This is the body of a spring balancer that hangs beside a robot's arm. Its two lids are pulled apart by up to 19.3 kN, many times a minute, and it must hold them together. A piston with a PTFE guide strip slides inside over 304 mm. We need 600 a year.

Datum: the lower lid's shoulder, on the axis.
- The lids' shoulders lie 744 apart. Each lid has a spigot 258.2 across that reaches 26 in.
- Each spigot has twelve radial M8 threads, 13 from its shoulder, evenly spaced with the first at 15°.
- The guide strip measures 258.3 across.

The arm swings close by, so stay within 280 across, with nothing standing out. The hall is dusty, and the outside is in plain sight.

Drawn cylinder tube in S355 comes nearly to size. It is sawn to 744, drilled in a jig, honed to 258.4 and painted outside. The honed bore suits both the lids' spigots and the guide strip, with 0.1 mm of play for the strip.

The load hardly matters to the wall: 19.3 kN over the 3,950 mm² left between the screw holes is 5 MPa. The screws decide it. Their heads must lie flush, and the M8 countersinks go 4.45 deep. A wall of 5.8 leaves 1.35 of straight hole below them; a wall of 4.4 would end in a knife edge. Each screw carries 1.6 kN and presses on the wall with about 35 MPa.

The outside is then 270, within the 280 allowed.

CAD program (FreeCAD, mm):

```python
"""Balancer tube. Z runs up its axis; the lower lid's shoulder, which is the brief's datum, lies at z = -844."""

import math
import FreeCAD as App
import Part
from FreeCAD import Vector

CLEARANCE = {3: 3.4, 4: 4.5, 5: 5.5, 6: 6.6, 8: 9, 10: 11, 12: 13.5, 16: 17.5, 20: 22}


def polar(radius, angle):
    return (radius * math.cos(math.radians(angle)), radius * math.sin(math.radians(angle)))


def spots(bolts):
    return [polar(bolts["circle"] / 2, bolts["start"] + 360 * k / bolts["count"]) for k in range(bolts["count"])]


CAN = 270
CAN_TOP = -92
CAN_FOOT = -852
CAN_BORE = 258.4
CAN_BOLTS = {"count": 12, "circle": CAN, "start": 15}
CAN_SINK = 17.9
LID = {"rim": 8, "screws": 21}


def can_screws(level):
    """The faces of a row of screws round the balancer."""
    return [
        App.Placement(Vector(x, y, level), App.Rotation(Vector(0, 0, 1), Vector(x, y, 0)))
        for x, y in spots(CAN_BOLTS)
    ]


CAN_ROWS = (CAN_FOOT + LID["screws"], CAN_TOP - LID["screws"])

sink_foot = (CLEARANCE[8] - CAN_SINK) / 2
shank = Part.makeCylinder(CLEARANCE[8] / 2, sink_foot + 10, Vector(0, 0, -10))
sink = Part.makeCone(CLEARANCE[8] / 2, CAN_SINK / 2 + 1, 1 - sink_foot, Vector(0, 0, sink_foot))
hole = shank.fuse(sink)

foot = Vector(0, 0, CAN_FOOT + LID["rim"])
height = CAN_TOP - CAN_FOOT - 2 * LID["rim"]
tube = Part.makeCylinder(CAN / 2, height, foot).cut(Part.makeCylinder(CAN_BORE / 2, height, foot))
tube = tube.cut([hole.transformed(face.toMatrix()) for level in CAN_ROWS for face in can_screws(level)])

result = tube
Part.show(result)
```
